Small free-running roller that helps a two-wheeled toy robot stand. One runs in a swivelling castor, one in a fixed leg.
- Axle: fixed steel pin, 2 mm across, 10 mm above the floor.
- Cheeks either side: 7.6 mm apart at the pin, 7.3 mm near the top of the roller. A crown closes the gap 21.5 mm above the floor.
- Load: 1.4 to 4.2 N in use, knocks of 50 N.
- Speed: 0.35 m/s, on hard floors and carpet with lint, without upkeep.
- The swivelling one must turn easily on the spot.
- Quantity: 60,000 a year.

Pin height fixes the diameter at 20 mm. I mould the roller in acetal, which slides on steel without grease or a bush. The bore is 2.2 mm and the hub 7 mm wide. Less a lead-in of 0.2 mm at each end, 6.6 mm bear on the pin, so a 50 N knock presses the bore with 50 / (2 x 6.6) = 3.8 MPa.

The tread is 6.2 mm wide and crowned by 0.8 mm. It touches a hard floor near its middle, so it scrubs little as the castor swivels. The mould parts at the same crown.

Between hub and rim is a web of 1.8 mm, which avoids a thick section that would sink. The hub is wider than the tread, so only its small end faces can rub on the cheeks.

The part in FreeCAD (millimetres):

```python
"""Castor roller. The origin is at its middle, and the pin's axis is Z."""

import FreeCAD as App
import Part
from FreeCAD import Vector

RUN = 0.2
ROLLER_D = 20
ROLLER_W = 7
ROLLER_PIN = 2

r, w, hole = ROLLER_D / 2, ROLLER_W / 2, (ROLLER_PIN + RUN) / 2
half = [(r - 0.8, w - 0.4), (r - 2, w - 0.4), (r - 2.3, 0.9), (hole + 1.6, 0.9), (hole + 1.4, w), (hole + 0.2, w), (hole, w - 0.2)]
points = [Vector(x, 0, z) for x, z in half] + [Vector(x, 0, -z) for x, z in half[::-1]]
outline = Part.makePolygon(points)
tread = Part.Arc(points[-1], Vector(r, 0, 0), points[0]).toShape()
profile = Part.Face(Part.Wire(outline.Edges + [tread]))
roller = profile.revolve(Vector(0, 0, 0), Vector(0, 0, 1), 360)

result = roller
Part.show(result)
```
